One jaw of a log grapple pivots in two of these, one in each side of the grapple's head, so 600 a year. Measured outward from the grapple's middle, the 7.94 mm head plate lies from 88.1 to 96 mm, a jaw lever turns just inside with its face at 79.9 mm, and the jaw's tine turns outside with its face at 110 mm; the 30 mm pin runs in a bronze bush 34 mm outside and 25 mm long. Each pivot takes up to 39 kN in a slow swing of about 100°, with grit about.

A 7.94 mm plate is far too narrow a bearing for 39 kN, so the boss has to fill the space between lever and tine. That gap is 30 mm. A length of 28 mm leaves 1 mm of play at each end and covers the whole 25 mm bush, which then sees 39,000 / (30 × 25) = 52 MPa, a fair load for bronze at this slow swing.

The outside is 62 mm, giving a 14 mm wall round the 34 mm bore. The boss passes through the head plate and is welded to it, standing out about 7 mm inside and 13 mm outside.

It is turned from S355 bar. The bore is finished in the welded head, in line with the boss on the opposite side, since two bores made before welding would bind the jaw, which turns on a separate pin in each. The program shows the bore finished, at 34 mm; it is first turned to 32 mm, which leaves 1 mm a side to bore out, and its edges are broken after that. Edges are broken by 0.8 mm so that the bush starts straight.

CAD program (FreeCAD, mm):

```python
"""Short boss, finished. z runs outward along the pin from the boss's inner end, 80.9 mm from the grapple's middle."""

import FreeCAD as App
import Part
from FreeCAD import Vector

THICK = 7.94
SIDE_PLAY = 1
LEAD_IN = 0.8
BUSH_D = 34
BOSS_D = 62
INNER_Y, LEVER_Y = 110, 72  # inner faces of tines and levers


def land(d, z0, z1, edge=LEAD_IN):
    """A diameter with both edges broken; a negative edge for a bore."""
    return [(d - 2 * edge, z0), (d, z0 + abs(edge)), (d, z1 - abs(edge)), (d - 2 * edge, z1)]


def turned(outside, inside):
    """A body about z."""
    points = [Vector(d / 2, 0, z) for d, z in [*outside, *reversed(inside)]]
    profile = Part.Face(Part.makePolygon(points + points[:1]))
    return profile.revolve(Vector(0, 0, 0), Vector(0, 0, 1), 360)


def ring_lines(outside, bore, length, edge=LEAD_IN):
    return land(outside, 0, length, edge), land(bore, 0, length, -edge)


def ring(*sizes):
    return turned(*ring_lines(*sizes))


BOSS_Y = LEVER_Y + THICK + SIDE_PLAY
SHORT_BOSS = (BOSS_D, BUSH_D, round(INNER_Y - SIDE_PLAY - BOSS_Y))

result = ring(*SHORT_BOSS)
Part.show(result)
```
